Back wall of a robot's white steel body, which is lowered onto the finished chassis as one piece. Heights from the body's lower edge, widths from its middle.
- The body is 216 high. Its 1.5 mm side panels wrap round the rear corners and end at ±135.5; the joint must vanish under paint.
- A charging block on the chassis, 92 wide, its top at 71 and its corners rounded to 3, shows through this wall. The body comes down over it.
- A removable panel, 174 × 120 and centred at 139, covers an opening here. Four M3 screws hold it from outside, at ±81, heights 85 and 193. Nothing can be held behind them.
- That panel's switches and sockets lie within ±70, heights 105 to 184, and reach inward. Hands plug their leads in through the opening.
- 300 a year.

A flat sheet of 1.5 mm DC01, the gauge of its neighbours, so that the butt welds at ±135.5 can be ground flush. Laser cutting makes the outline and all the openings in one go, and nothing is folded.

The lower cut-out is 94 mm wide and runs out through the bottom edge. A closed window could not pass over the charging block as the body comes down. It clears the block by 1 mm at each side and on top.

The upper opening is 150 × 96 mm with 6 mm corners. It passes all the fittings and a hand's fingers, and leaves the removable panel a 12 mm lap all round. The screws sit in the middle of that lap. Their holes are 4.2 mm for M3 clinch nuts, since 1.5 mm sheet holds too little thread and the back can't be reached. Between the two openings 19 mm of sheet remains.

CAD program (build123d, mm):

```python
"""Rear panel. It stands where it sits in the robot: the body's lower edge is at z = 101 (SKIRT_Z), the outer face at y = 230."""

from build123d import *

SIDES = (1, -1)  # left, right
SKIN = 1.5
PLATE = 3
CLINCH = {3: (4.2, 6.3, 1.5), 4: (5.4, 7.9, 2), 5: (6.4, 8.7, 2)}  # self-clinching nuts: hole, body and height
NUT_HOLE = {d: nut[0] for d, nut in CLINCH.items()}


def both(*points):
    """The points, each with its mirror image across the robot's middle."""
    return [(side * x, *rest) for x, *rest in points for side in SIDES]


def grid(x, y, about=0):
    return both((x, about - y), (x, about + y))


WIDTH, LENGTH, HEIGHT, SKIRT_Z = 307, 460, 317, 101
SIDE_X, END_Y = WIDTH / 2, LENGTH / 2
SEAM_X = SIDE_X - 18
SERVICE_W, SERVICE_H, SERVICE_Z, SERVICE_LAP, SERVICE_R = 174, 120, 240, 12, 6
SERVICE_SCREWS = grid((SERVICE_W - SERVICE_LAP) / 2, (SERVICE_H - SERVICE_LAP) / 2, SERVICE_Z)
BASE_Z = 104
FLOOR_Z = BASE_Z + PLATE
DOCK = (92, 17, 65)

with BuildPart() as panel:
    with BuildSketch(Plane.XZ.offset(-END_Y)):
        with Locations((0, (SKIRT_Z + HEIGHT) / 2)):
            Rectangle(2 * SEAM_X, HEIGHT - SKIRT_Z)
        with Locations((0, FLOOR_Z)):  # open below, so that the shell lowers over the dock block
            RectangleRounded(DOCK[0] + 2, 2 * DOCK[2] + 2, 4, mode=Mode.SUBTRACT)
        with Locations((0, SERVICE_Z)):
            RectangleRounded(SERVICE_W - 2 * SERVICE_LAP, SERVICE_H - 2 * SERVICE_LAP, SERVICE_R, mode=Mode.SUBTRACT)
        with Locations(*SERVICE_SCREWS):
            Circle(NUT_HOLE[3] / 2, mode=Mode.SUBTRACT)
    extrude(amount=SKIN)

result = panel.part
```
